The moving head of a narrow-aisle forklift is a welded upright box. Two side plates, 15 thick, stand with their inner faces 170 apart, and a back plate joins them at the rear. Design the plate that joins them at the front.

Requirements, with heights above the floor:
- the side plates start at 225
- hoses and cables cross over its upper edge; the lowest, a 12 mm pressure hose, comes level with its underside at 569, then bends down to the valve block and is at 558 by the plate's front face
- it carries a 4.5 kg valve block with an 8 mm flange, on two M6 x 16 screws on the centreline at 383 and 517, put in from the front
- a load held out sideways puts 12 kN of sideways shear through the box, shared with the back plate
- 120 a year, welded and painted with the head

This is a shear web that also serves as a mounting plate. I make it from S355 plate, 170 wide to fit between the sides, and 15 thick like them.

If it takes half the shear, 6 kN over 170 x 15 mm is 2.4 MPa. Strength doesn't set the thickness, then; matching the side plates gives even welds. The M6 screws have 8 mm left beyond the valve's flange, and the plate takes that in thread, so no nuts are needed inside the box.

It starts flush with the sides at 225 and ends at 540. The lowest hose sets that height. Under its level run a top at 555 would seem to leave 14 mm, but the hose is already bending down at the front face; under 3 mm would be left there, and the hose could chafe on the cut edge. Ending at 540 leaves 18 mm there and still stands above the valve's flange, whose top is at 525. The plate is cut to a plain rectangle and the two holes are drilled in a jig before welding, while it can still lie flat.

The part in FreeCAD (millimetres):

```python
"""Arm front."""

import FreeCAD as App
import Part
from FreeCAD import Vector

SIDES = (-1, 1)
THROUGH = 3000  # longer than any piece
UNITS = {  # width, height, depth
    "Inverter": (165, 230, 85), "Steering controller": (110, 150, 50), "Contactor": (70, 110, 80), "Fuse": (60, 120, 40), "Branch fuse": (64, 110, 40),
    "Converter": (100, 150, 45),
    "Safety relay": (80, 110, 75), "Battery plug": (100, 150, 75), "Computer": (150, 200, 60), "Pedal": (110, 150, 25), "Height encoder": (80, 130, 70),
    "Safety scanner": (100, 140, 120), "Side scanner": (100, 140, 80), "Navigation scanner": (100, 140, 110), "Head valve": (120, 150, 70)}
HEAD_W = 200
HEAD_T = 15
HEAD_IN = HEAD_W / 2 - HEAD_T
HEAD_Z = 225
ARM_FRONT_TOP = 540  # 18 below the lowest hose, where it bends down at the front face
HEAD_VALVE_Z = 450


def about(centre, points):
    return [(centre[0] + u, centre[1] + v) for u, v in points]


def holes(shape, points, d):
    """Holes along x through the shape, at points (y, z)."""
    return shape.cut([Part.makeCylinder(d / 2, 2 * THROUGH, Vector(-THROUGH, y, z), Vector(1, 0, 0)) for y, z in points])


def unit_holes(name, centre=(0, 0)):
    """The fixing holes of a bought box: two, or four in a wide one."""
    width, height, _ = UNITS[name]
    return about(centre, [(u, s * (height / 2 - 8)) for u in ((-60, 60) if width > 160 else (0,)) for s in SIDES])


plate = Part.makeBox(HEAD_T, 2 * HEAD_IN, ARM_FRONT_TOP - HEAD_Z, Vector(0, -HEAD_IN, HEAD_Z))
plate = holes(plate, unit_holes("Head valve", (0, HEAD_VALVE_Z)), 6)

result = plate
Part.show(result)
```
